This is the core of a pipette's pull-out volume knob. It passes the thumb's push to the push rod, and turning it moves a stop nut. Heights count from the rod's top face.

- Rod: socket 4.1 × 11, mouth 4.5.
- Catch bush: 5.6 throat from 3.25 to 7.2, 7.1 bore beneath. An O-ring, 2.9 × 1.78, centred at 2.25, must catch under the throat.
- Nut: 8 long, 8 mm thread, 2 mm lead. Its foot works from 23.5 to 32.5 and may overrun 0.5 each way; a 0.7 mm E-clip for a 4 mm groove ends it below.
- Shell: rests at 42. Shell and digit rings have 5.04 bores, up to 58.5.
- Dial hub: 60° seat, 4.99 wide at 62.5, clamped by an M2.5 × 6 screw. To calibrate, a 2 mm hex key holds the spindle from below.

Loads: 30 N thumb, 0.15 N·m at either end of the range. The setting must not creep. No steam. 20,000 yearly.

Everything that sets the volume refers to this axis, so I turn it in one piece from 303 stainless. Pilot, tail and thread are cut in one chucking.

A 4.04 mm pilot, 10 long, enters the rod's socket, and the 5.5 mm tail stands on the rod. The tail has 0.05 mm each side in the throat. A groove from 1.0 to 3.5 holds the O-ring.

The thread runs from 23 to 38. Its slope is 2 / (π × 6.7) = 0.095, so friction above that stops the thumb from turning it. At the top setting 5.5 mm of the nut is still engaged. A 9 mm collar at 41 ends the nut's travel above and carries the shell; the clip's groove lies just below the thread.

The 4.94 mm stem is the bearing for the rings. It ends in a 60° cone, on which the dial turns once the screw is loosened and locks when it is tightened. The hexagon is broached into the pilot's end.

CAD program (FreeCAD, mm):

```python
"""Spindle. It carries the thumb's force straight to the push rod, and its thread sets the stop nut."""

import math
import FreeCAD as App
import Part
from FreeCAD import Vector

SPOT = math.tan(math.radians(30))
RUN = 0.06  # play of machined running fits
SCREW_D = 8
SOCKET_D = 4.1
PILOT_L, TAIL_D, TAIL_L = 10, 5.5, 22.25
KNOB_RING, KNOB_RING_Z, KNOB_GROOVE_W = (2.9, 1.78), 2.25, 2.5  # O-ring AS568-006
HEX_AF, HEX_L, HEX_PILOT_D, HEX_PILOT_L = 2, 2.5, 2.05, 3.4  # a hex key holds the spindle here, to calibrate
THREAD_Z, THREAD_TOP, COLLAR_Z, COLLAR_D, COLLAR_T = 23, 38, 41, 9, 1
STEM_D = 5
STEM_TOP = 63.7
STEM_END_D = 3.6
CLAMP_D = 2.5
CLAMP_L = 6
CLAMP_DRILL = 2.05
NUT_CLIP = (4, 9, 0.7)


def cylinder(d, z, length):
    """A cylinder about the axis, from z up."""
    return Part.makeCylinder(d / 2, length, Vector(0, 0, z))


def groove(z, width, root):
    """The ring that a groove from z up takes away."""
    return cylinder(20, z, width).cut(cylinder(root, z, width))


stem = (STEM_D - RUN) / 2  # it ends in a cone, for the dial's hub
cone_l = (stem - STEM_END_D / 2) / SPOT
spindle = cylinder(SOCKET_D - RUN, -PILOT_L, PILOT_L).multiFuse([
    cylinder(TAIL_D, 0, COLLAR_Z),
    cylinder(2 * stem, 0, STEM_TOP - cone_l),
    Part.makeCone(stem, STEM_END_D / 2, cone_l, Vector(0, 0, STEM_TOP - cone_l)),
    cylinder(SCREW_D, THREAD_Z, THREAD_TOP - THREAD_Z),
    cylinder(COLLAR_D, COLLAR_Z, COLLAR_T),
]).removeSplitter()
spindle = spindle.makeChamfer(0.4, [e for e in spindle.Edges if e.BoundBox.ZMax < -PILOT_L + 0.01])

spindle = spindle.cut(groove(KNOB_RING_Z - KNOB_GROOVE_W / 2, KNOB_GROOVE_W, KNOB_RING[0]))
spindle = spindle.cut(groove(TAIL_L, THREAD_Z - TAIL_L, NUT_CLIP[0]))

spindle = spindle.cut(cylinder(CLAMP_D, STEM_TOP - CLAMP_L, CLAMP_L))
spindle = spindle.cut(cylinder(CLAMP_DRILL, STEM_TOP - CLAMP_L - 1.5, CLAMP_L + 1.5))

spindle = spindle.cut(cylinder(HEX_PILOT_D, -PILOT_L, HEX_PILOT_L))
hex_r = HEX_AF / 2 / math.cos(math.radians(30))
corners = [
    Vector(hex_r * math.cos(math.radians(a)), hex_r * math.sin(math.radians(a)), -PILOT_L)
    for a in range(0, 360, 60)
]
hexagon = Part.Face(Part.makePolygon(corners + corners[:1]))
spindle = spindle.cut(hexagon.extrude(Vector(0, 0, HEX_L)))

result = spindle.removeSplitter()
Part.show(result)
```
